In an omni wheel 100 mm across, each row of free rollers is held between two halves. Design the half so that one shape serves for both. Sizes in mm, from the wheel's axis and the plane where the halves meet.

- Nine rollers, 18 across and 19.4 long, spin on pins 3 x 26. The pins lie in the meeting plane, tangent to radius 41, and must be trapped.
- The row slides on a hub 21 across. The hub's flange, 44 across, lies 3 from the meeting plane.
- Three M4 screws on a 33 mm circle hold the row to the hub. They run in steel sleeves 6.4 across, with heads 9 across, which take the preload.
- One roller at a time carries up to 57 N. Nothing but rollers may touch the floor.
- Dry, dusty floors.
- 2,400 a year: four to a wheel, two wheels to a robot.

At 2,400 a year one mould pays, provided both halves are the same part. I therefore place all holes so that the plate matches itself when turned over. Glass-filled PA6 is stiff enough for the pin seats.

Each plate is 4.5 mm thick and holds half of every pin in a half-round groove. A pin rests on 3.1 mm at each end, so 57 N presses at 57/(2 × 3.1 × 3) = 3 MPa. Nine windows, 19.8 mm long, give the rollers 0.2 mm at each end. They open outward, with one degree of draft.

The rim stops at radius 46.5, 3.5 mm inside the rolling circle, so it stays off the floor. A recess of radius 24 thins the middle to 3 mm and takes the hub's flange on one side of the row and the sleeves' heads on the other.

A 2 mm rivet in each spoke shuts the row close to the pins. Three holes fit the sleeves; three of 4.3 mm lie between them.

CAD program (build123d, mm):

```python
"""Omni plate. Half of a row; z = 0 is the face that meets its twin."""

from math import cos, radians, sin, tan
from build123d import *

OMNI_R = 50
DRAFT = 1
ROLLERS = 9
ROLLER_D = 18
CORE_L = 19.4
ROLLER_PIN_D = 3
ROLLER_PIN_L = 26
ROLLER_AT = OMNI_R - ROLLER_D / 2
PLATE_R, PLATE_T, RECESS_R, RECESS_DEPTH, PLATE_PCD, ROLLER_GAP = 46.5, 4.5, 24, 1.5, 33, 0.2
RIVET_PCD = 78
RIVET_D = 2
SLEEVE_D = 6.4
PLATE_HOLE = 4.3
OMNI_HUB_D = 21


def polar(pcd, count, start=0):
    return [(pcd / 2 * cos(radians(start + k * 360 / count)), pcd / 2 * sin(radians(start + k * 360 / count))) for k in range(count)]


PLATE_HOLES = polar(PLATE_PCD, 6)
RIVET_HOLES = polar(RIVET_PCD, ROLLERS, 180 / ROLLERS)


def section(points):
    """A half section of (radius, height) corners, to be revolved about z."""
    with BuildSketch(Plane.XZ) as sketch:
        with BuildLine():
            Polyline(*points, close=True)
        make_face()
    return sketch.sketch


def pin_seats():
    with BuildPart() as seats:
        with PolarLocations(ROLLER_AT, ROLLERS):
            Cylinder(ROLLER_PIN_D / 2, ROLLER_PIN_L + 0.4, rotation=(90, 0, 0))
    return seats.part


bore, web, slope = OMNI_HUB_D / 2 + 0.1, PLATE_T - RECESS_DEPTH, tan(radians(DRAFT))
profile = [(bore, 0), (PLATE_R, 0), (PLATE_R, web - 0.2), (PLATE_R - 2, PLATE_T), (RECESS_R + 0.5, PLATE_T), (RECESS_R, web), (bore + web * slope, web)]
seats = pin_seats()
with BuildPart() as plate:
    revolve(section(profile), Axis.Z)
    fillet(plate.edges().filter_by(GeomType.CIRCLE).filter_by(lambda e: abs(e.radius - RECESS_R) < 0.01), 1)
    with BuildSketch():
        with PolarLocations(ROLLER_AT + ROLLER_D / 2 - 0.8, ROLLERS):
            RectangleRounded(2 * ROLLER_D, CORE_L + 2 * ROLLER_GAP, 2.5)
    extrude(amount=PLATE_T, taper=-DRAFT, mode=Mode.SUBTRACT)
    add(seats, mode=Mode.SUBTRACT)
    for places, d in ((PLATE_HOLES[::2], SLEEVE_D + 0.1), (PLATE_HOLES[1::2], PLATE_HOLE), (RIVET_HOLES, RIVET_D + 0.1)):
        with Locations(*places):
            Hole(d / 2)

result = plate.part
```
